A locking pin under a window sash slides sideways into this catch on the frame's ledge. Datum in mm: the locked pin's axis, at the ledge.
- Ledge: timber, falling 7 degrees outward. Free from 14 roomward to 32 outward; the sash's underside is 12 above it.
- Pin: plumb, neck 7, head 11 across, lying 2 to 4 above the ledge. It withdraws 16.7 along the ledge.
- The pin may arrive 2 too far out, and the catch draws it in against a soft seal.
- A second locked position, about 17 further out, holds the window ajar.
- Adjustable on site by at least 1 in and out, then fixed for good.
- Wind: 105 N outward on the pin.
- Rain reaches it. 10,000 a year.

Two hooked slots, a ramp and a screw plate in one piece call for a casting. Die-cast zinc gives them without machining, and nickel plating stands the rain.

The body is 9.5 mm high. The pin's head runs in a tunnel below a 2.5 mm flange, and the neck in a slot through it, 8 mm wide at the flange's underside. A second tunnel and slot lie 17 mm further out. At each mouth a ramp draws the pin in by 2 mm over 7.5 mm of slide.

The slots narrow upward by 7 degrees. On the sloping ledge their outer faces then stand plumb, so the neck bears on the flange's full thickness and not on one edge.

A 3 mm thick tail carries the screws, clear of the pin's path. One sits in a slot that allows 1.5 mm either way. Once the setting is right, two countersunk screws 36 mm apart fix the keep and stop it turning. Their pilots have to wait until then. Drilled beforehand at the middle setting, they would miss a keep set 1 mm in or out by 1 mm, with only 0.25 mm of play round the screws, and the keep would be pulled back as they tighten. The ledge as drawn already has them there, so I ask its designer to drill only the slot screw's pilot and leave these two out. The fitter drills them on site, 2.3 mm across and 23 mm into the timber, through the centres of the keep's holes once it is set.

The part in FreeCAD (millimetres):

```python
"""Keep.

Z = 0 is the ledge, with Z square to it; X runs along it the way the pin withdraws, and Y outward, down the fall.
The locked pin's axis crosses Y = 0 at the flange's underside, so the origin lies 0.86 roomward of where that axis meets the ledge.
"""

import math

import FreeCAD as App
import Part
from FreeCAD import Vector

FALL = 7
PIN = dict(head=(11, 2), shoulder=(7, 11.6))  # diameter, length
KEEP_H, KEEP_FLANGE, KEEP_FOOT, KEEP_BACK, KEEP_MOUTH, KEEP_W, KEEP_TAIL = 9.5, 2.5, 3, 11, 9, 37, (53, 20)
NIGHT_VENT, RAMP, RAMP_X, OVERRUN, KEEP_SLOT_W = 17, 2, 1.5, 1.5, 8
KEEP_SLOT, KEEP_ADJUST, KEEP_SCREWS = (-37, 4), 3, [(-19, 4), (-55, 4)]  # set on its slot, then fixed against turning by a countersunk screw each side
CLEAR_D = 4
SINK_D = 7

UP = Vector(0, 0, 1)


def inset(height, taper):
    return height * math.tan(math.radians(taper))


def rounded_block(x, y, length, width, radius, height, taper):
    """A block centred on x, y, with rounded corners and sides leaning inward."""
    wires = []
    for z, d in ((0, 0), (height, inset(height, taper))):
        dx, dy, r = length / 2 - radius, width / 2 - radius, radius - d
        left, right, front, rear = x - dx, x + dx, y - dy, y + dy
        wires.append(Part.Wire([
            Part.makeCircle(r, Vector(left, front, z), UP, 180, 270),
            Part.makeLine(Vector(left, front - r, z), Vector(right, front - r, z)),
            Part.makeCircle(r, Vector(right, front, z), UP, 270, 360),
            Part.makeLine(Vector(right + r, front, z), Vector(right + r, rear, z)),
            Part.makeCircle(r, Vector(right, rear, z), UP, 0, 90),
            Part.makeLine(Vector(right, rear + r, z), Vector(left, rear + r, z)),
            Part.makeCircle(r, Vector(left, rear, z), UP, 90, 180),
            Part.makeLine(Vector(left - r, rear, z), Vector(left - r, front, z)),
        ]))
    return Part.makeLoft(wires, True, True)


def round_ended(x, y, radius, end, base, height, taper):
    """A channel with its round end about x, y, cut off square at X = end."""
    wires = []
    for z, r in ((base, radius), (base + height, radius - inset(height, taper))):
        wires.append(Part.Wire([
            Part.makeCircle(r, Vector(x, y, z), UP, 90, 270),
            Part.makeLine(Vector(x, y - r, z), Vector(end, y - r, z)),
            Part.makeLine(Vector(end, y - r, z), Vector(end, y + r, z)),
            Part.makeLine(Vector(end, y + r, z), Vector(x, y + r, z)),
        ]))
    return Part.makeLoft(wires, True, True)


def keep_tunnels():
    """The room for the pin's head under the keep's flange."""
    width = PIN["head"][0] + RAMP + 1
    height = KEEP_H - KEEP_FLANGE
    tunnel = round_ended(-1, RAMP / 2, width / 2, KEEP_MOUTH + 2, 0, height, 2)
    edges = [
        e for e in tunnel.Edges
        if e.CenterOfMass.z > height - 0.01 and e.CenterOfMass.x < KEEP_MOUTH
    ]
    tunnel = tunnel.makeFillet(0.6, edges)
    return [tunnel, tunnel.translated(Vector(0, NIGHT_VENT, 0))]


def keep_slots():
    """They narrow upward, so that on the sloping ledge the outer face, which the pin bears on, stands plumb."""
    neck = PIN["shoulder"][0] / 2
    radius = KEEP_SLOT_W / 2
    top = neck + 0.05
    bottom = top - KEEP_SLOT_W
    left = -OVERRUN
    ramp_start = RAMP_X + (top - neck) * (KEEP_MOUTH - RAMP_X) / RAMP
    angle = math.atan2(RAMP, KEEP_MOUTH - RAMP_X)
    base = KEEP_H - KEEP_FLANGE
    lean = inset(KEEP_FLANGE, FALL)

    straight = round_ended(left, top - radius, radius, ramp_start, base, KEEP_FLANGE, FALL)

    # the ramp draws the sash onto its seal
    wires = []
    for z, d in ((base, 0), (KEEP_H, lean)):
        points = [
            Vector(ramp_start + d * math.sin(angle), top - d * math.cos(angle), z),
            Vector(ramp_start + radius * math.sin(angle), top - radius * math.cos(angle), z),
            Vector(ramp_start, top - radius, z),
            Vector(ramp_start, bottom + d, z),
            Vector(KEEP_MOUTH, bottom + d, z),
            Vector(KEEP_MOUTH, neck + RAMP - d / math.cos(angle), z),
        ]
        wires.append(Part.makePolygon(points + points[:1]))
    ramp = Part.makeLoft(wires, True, True)

    # the wall turns onto the ramp round a cone
    points = [
        Vector(ramp_start, top, base),
        Vector(ramp_start, top - lean, KEEP_H),
        Vector(ramp_start, top - radius - 1, KEEP_H),
        Vector(ramp_start, top - radius - 1, base),
    ]
    turn = Part.Face(Part.makePolygon(points + points[:1])).revolve(
        Vector(ramp_start, top, base), UP, math.degrees(angle)
    )

    slot = straight.multiFuse([turn, ramp]).removeSplitter()
    return [slot, slot.translated(Vector(0, NIGHT_VENT, 0))]


def adjusting_slot():
    x, y = KEEP_SLOT
    r = CLEAR_D / 2
    front, rear = y - KEEP_ADJUST / 2, y + KEEP_ADJUST / 2
    wire = Part.Wire([
        Part.makeCircle(r, Vector(x, rear, 0), UP, 0, 180),
        Part.makeLine(Vector(x - r, rear, 0), Vector(x - r, front, 0)),
        Part.makeCircle(r, Vector(x, front, 0), UP, 180, 360),
        Part.makeLine(Vector(x + r, front, 0), Vector(x + r, rear, 0)),
    ])
    return Part.Face(wire).extrude(Vector(0, 0, KEEP_FOOT))


block = rounded_block(
    (KEEP_MOUTH - KEEP_BACK) / 2, NIGHT_VENT / 2 + RAMP / 2,
    KEEP_BACK + KEEP_MOUTH, KEEP_W, 1.5, KEEP_H, 2,
)
tail = rounded_block(
    1 - KEEP_BACK - KEEP_TAIL[0] / 2, KEEP_SLOT[1],
    KEEP_TAIL[0], KEEP_TAIL[1], 3, KEEP_FOOT, 2,
)

keep = block.fuse(tail).removeSplitter()
for tool in keep_tunnels() + keep_slots():
    keep = keep.cut(tool)
keep = keep.cut(adjusting_slot())

sink = (SINK_D - CLEAR_D) / 2
for x, y in KEEP_SCREWS:
    keep = keep.cut(Part.makeCylinder(CLEAR_D / 2, KEEP_FOOT, Vector(x, y, 0)))
    keep = keep.cut(Part.makeCone(CLEAR_D / 2, SINK_D / 2, sink, Vector(x, y, KEEP_FOOT - sink)))

result = keep.removeSplitter()
Part.show(result)
```
